When a vacuum switch opens, its arc throws off metal vapour that would coat the ceramic tube around it; this part catches that vapour. It stands on the fixed stem, centred on a 17.9 mm shank, and from its seat upwards the 26 mm contacts meet at 17.8 mm and open by 4 mm, while a 37 mm cup of the moving pole hangs at 40.8 mm when closed and 2 mm lower once the contacts wear. The ceramic bore is 45 mm, a 0.3 mm getter strip goes round the part's foot, and the upper contact is lowered in from above. With the contacts open, 40 kV impulses stand between this part and the moving pole, from which it needs at least 5.5 mm; it is joined at about 820 °C, and 20,000 are made a year.

Vapour travels in straight lines, so the shield is a deep cup round the gap. It is drawn from 0.5 mm 304L stainless, which withstands the joining heat, and is 39 mm across and 36 mm high. That leaves 6 mm round the moving contact and 3 mm to the ceramic, or 2.7 mm at the getter.

The wall reaches 14 mm above the open contact face. It stops 4.8 mm below the moving cup when closed, and 2.8 mm after wear. Ceramic far above the rim can still receive some vapour.

A sheared edge would concentrate the field. The rim is therefore curled inwards to a 1.5 mm outside radius until the edge faces the shield's own wall. The 33 mm opening still passes the contact.

The floor has an 18.1 mm hole for the shank and a 3 mm corner radius for drawing. Electropolishing smooths the surface, and the seat is nickel-plated so that the filler wets it.

CAD program (OpenSCAD, mm):

```openscad
// Vapour shield. Keeps the arc's vapour off the ceramic; its rim is curled in until the cut edge lies out of the field.

$fn = 96;

PRESSED_PLAY = 0.2;
STEM_D = 18;
SHIELD_T = 0.5;
SHIELD_D = 39;
SHIELD_H = 36;
SHIELD_R = 3;
CURL_R = 1.5;
ROUND_PLAY = 0.1;
SHANK_D = STEM_D - ROUND_PLAY;
SHIELD_HOLE = SHANK_D + PRESSED_PLAY;

// Points on an arc about centre, from one angle to another.
function arc(centre, r, from, to) =
    let (steps = ceil($fn * abs(to - from) / 360))
    [for (i = [0 : steps])
        let (a = from + (to - from) * i / steps)
        centre + r * [cos(a), sin(a)]];

// A drawn cup with its pierced floor on z = 0 and its mouth up, the rim curled inwards.
module vapour_shield() {
    bend = [SHIELD_D / 2 - SHIELD_R, SHIELD_R];
    curl = [SHIELD_D / 2 - CURL_R, SHIELD_H - CURL_R];

    rotate_extrude()
        polygon(concat(
            [[SHIELD_HOLE / 2, 0]],
            arc(bend, SHIELD_R, -90, 0),
            arc(curl, CURL_R, 0, 270),
            arc(curl, CURL_R - SHIELD_T, 270, 0),
            arc(bend, SHIELD_R - SHIELD_T, 0, -90),
            [[SHIELD_HOLE / 2, SHIELD_T]]
        ));
}

vapour_shield();
```
